- This gear turns the lead screw of a bench syringe pump, eight times slower than the motor.
- Measure along the screw from the outer face of its thrust bearing.
- Screw journal: 4 mm diameter, ending at 13 mm, with an M4 thread from 8.5 mm outward for a locked thin nut, 2 mm high. A flat 0.4 mm deep and 5 mm long is centred at 3.5 mm.
- Bearing: inner ring 6.9 mm outside; the outer ring starts at 7 mm and stands still.
- The screw's pull of 89 N passes from the nut through the wheel into the inner ring.
- Pinion: stainless, 12 teeth, module 0.3, 20°, profile shift +0.3, axis 16.2 mm away, teeth from 5.5 to 10.5 mm.
- Torque at the screw: up to 144 N mm, at 6 rpm, greased.
- Fixed dowels and the pan leave a radius of 16.4 mm.
- 300 needed yearly.

Eight times 12 teeth gives 96. With a profile shift of -0.3 against the pinion's +0.3 the centres stay at 16.2 mm, and the wheel is 29.2 mm across, 1.8 mm clear of the dowels.

The load on the teeth is small: 144 N mm / 14.4 mm = 10 N. Brass C360 carries that, turns and hobs easily, and runs well against a stainless pinion. Bore, nose and rim are turned in one chucking, so the teeth run true to the screw.

The toothed rim is 4 mm wide, inside the pinion's 5 mm, so a small error along the axis does not shorten the contact.

An 11 mm hub gives an M3 set screw room beside the rim, over the journal's flat. Set against the bearing, that hub would rub on the standing outer ring. A 6.5 mm nose, 1 mm long, therefore touches only the inner ring. The 89 N on its 20 mm² is about 4 MPa.

The whole wheel is 10 mm long, which puts the nut on the M4 thread with 1 mm of journal to spare.

The part in CadQuery (millimetres):

```python
"""Wheel. z = 0 is the face under the nut, 10 mm out from the bearing; z runs towards the bearing."""

import math
import cadquery as cq

MODULE = 0.3
WHEEL_TEETH = 96
SHIFT = 0.3
BACKLASH = 0.03
GEAR_BORE, HUB_D, HUB_L = 4.02, 11, 9
WHEEL_W, WHEEL_L, NOSE_D, GRUB_AT = 4, 10, 6.5, 6.5


def gear_outline(teeth, shift):
    """Involute teeth of 20 degrees; the first lies on +x."""
    pitch_r = MODULE * teeth / 2
    base, root, tip = pitch_r * math.cos(math.radians(20)), pitch_r + (shift - 1.25) * MODULE, pitch_r + (shift + 1) * MODULE
    middle = pitch_r + shift * MODULE
    involute = lambda r: math.tan(a := math.acos(min(base / r, 1))) - a
    half = lambda r: ((math.pi / 2 + 2 * shift * math.tan(math.radians(20))) * MODULE - BACKLASH) / (2 * pitch_r) + involute(pitch_r) - involute(r)
    polar = lambda r, angle: (r * math.cos(angle), r * math.sin(angle))

    gear = cq.Workplane("XY").moveTo(*polar(root, -half(root)))
    for i in range(teeth):
        at = 2 * math.pi * i / teeth
        gear = (
            gear.threePointArc(polar(middle, at - half(middle)), polar(tip, at - half(tip)))
            .lineTo(*polar(tip, at + half(tip)))
            .threePointArc(polar(middle, at + half(middle)), polar(root, at + half(root)))
            .threePointArc(
                polar(root, at + math.pi / teeth),
                polar(root, at + 2 * math.pi / teeth - half(root)),
            )
        )
    return gear.close()


hub = cq.Workplane("XY").circle(HUB_D / 2).extrude(HUB_L)
nose = cq.Workplane("XY").circle(NOSE_D / 2).extrude(WHEEL_L)  # bears on the inner ring only
bore = cq.Workplane("XY").circle(GEAR_BORE / 2).extrude(WHEEL_L)
grub_hole = cq.Workplane("YZ", origin=(0, 0, GRUB_AT)).circle(3 / 2).extrude(HUB_D)

result = (
    gear_outline(WHEEL_TEETH, -SHIFT)
    .extrude(WHEEL_W)
    .union(hub)
    .union(nose)
    .cut(bore)
    .cut(grub_hole)
)
```
